- Blows nitrogen on a moving weld spot from behind. One on the left electrode and one, mirrored, on the right: 60 a year.
- Datum: an M3 thread, 5 mm deep, in the back face of the brass electrode holder, 14 mm wide.
- Weld spot: 24 mm to the side, 12.5 mm ahead of the face and 9.7 mm below the thread.
- Gas: 2.5 l/min, in a 4 mm hose with an M5 fitting, arriving from behind. The jet should be calm, so that it draws in little air.
- The holder is live at 4 V; the hose fitting must not be.
- Room: a live strap, 14 mm wide, runs back from the holder. From 8 mm behind the face its underside is 5 mm above the thread. Nothing may hang more than 14 mm below the thread.

The nozzle has to insulate, so it is acetal, milled as a flat 8 mm piece with drilled ways.

It is the same on both faces. Turned over, one part serves both hands; it is mounted tilted about 20° so that its plane passes close to the weld spot.

A 4 mm ear takes the M3 screw. Beside it the M5 port faces straight back, 11.5 mm off the screw, where the hose clears the strap. The way then bends 30° toward the weld, and the mouth is cut square to the jet about 18 mm from the spot.

The bore is 4.2 mm throughout, the core size of the M5 thread, so one drill makes both ways. At 2.5 l/min the gas leaves at 3 m/s. The Reynolds number is 3 × 0.0042 / 0.000015 = 840, well within laminar flow. Walls are 1.9 mm round the bore, 1.7 mm at the bend, where the drill from the mouth runs 1 mm past the port's axis, and 1.5 mm at the thread.

The model, in build123d:

```python
"""Purge nozzle."""

import math
from build123d import *

PORT_THREAD = 5.5
NOZZLE_AIM = 30
NOZZLE_T = 8
NOZZLE_EAR = 4
NOZZLE_MOUTH = (17, 3.5)
NOZZLE_PORT = (11.5, 21)
PITCH = {3: 0.5, 4: 0.7, 5: 0.8, 6: 1, 8: 1.25}
CLEAR = {3: 3.4, 4: 4.5, 5: 5.5, 6: 6.6, 8: 9}
Y = Vector(0, 1, 0)
Z = Vector(0, 0, 1)
UP = (Align.CENTER, Align.CENTER, Align.MIN)
CUT = Mode.SUBTRACT


def tan(degrees):
    return math.tan(math.radians(degrees))


def toward(at, way, x_dir=None):
    """A place whose z points along way."""
    return Plane(origin=at, x_dir=x_dir, z_dir=way).location


JET = Vector(tan(NOZZLE_AIM), -1).normalized()


def outline(*corners):
    """A sketch through corners (u, v), or (u, v, radius) where one is rounded."""
    with BuildSketch() as shape:
        Polygon(*[c[:2] for c in corners], align=None)
        for u, v, radius in (c for c in corners if len(c) == 3):
            fillet(shape.vertices().sort_by_distance((u, v, 0))[0], radius)
    return shape.sketch


def drill(places, way, d, deep, mode=CUT):
    with Locations(*[toward(p, way) for p in places]):
        Cylinder(d / 2, deep, align=UP, mode=mode)


def tap(places, way, m, deep):
    """Blind threads, with the core hole two pitches deeper."""
    drill(places, way, m, deep)
    drill(places, way, m - PITCH[m], deep + 2 * PITCH[m])


half, core, mouth, (port, rear) = NOZZLE_T / 2, 5 - PITCH[5], Vector(NOZZLE_MOUTH), NOZZLE_PORT
lip, spout = mouth + Z.cross(JET) * half, (mouth.X - port) / JET.X
knee = mouth.Y - spout * JET.Y
with BuildPart() as nozzle:
    extrude(outline((-half, 0), (mouth.X - mouth.Y / tan(NOZZLE_AIM), 0), (lip.X, lip.Y), (port + half, knee + half * tan(NOZZLE_AIM / 2), 6), (port + half, rear),
                    (port - half, rear), (port - half, NOZZLE_EAR, 3.5), (-half, NOZZLE_EAR)), half, both=True)
    tap([NOZZLE_PORT], -Y, 5, PORT_THREAD)
    drill([NOZZLE_PORT], -Y, core, rear - knee + 1)
    drill([mouth], -JET, core, spout + 1)
    drill([(0, 0)], Y, CLEAR[3], NOZZLE_EAR)

result = nozzle.part
```
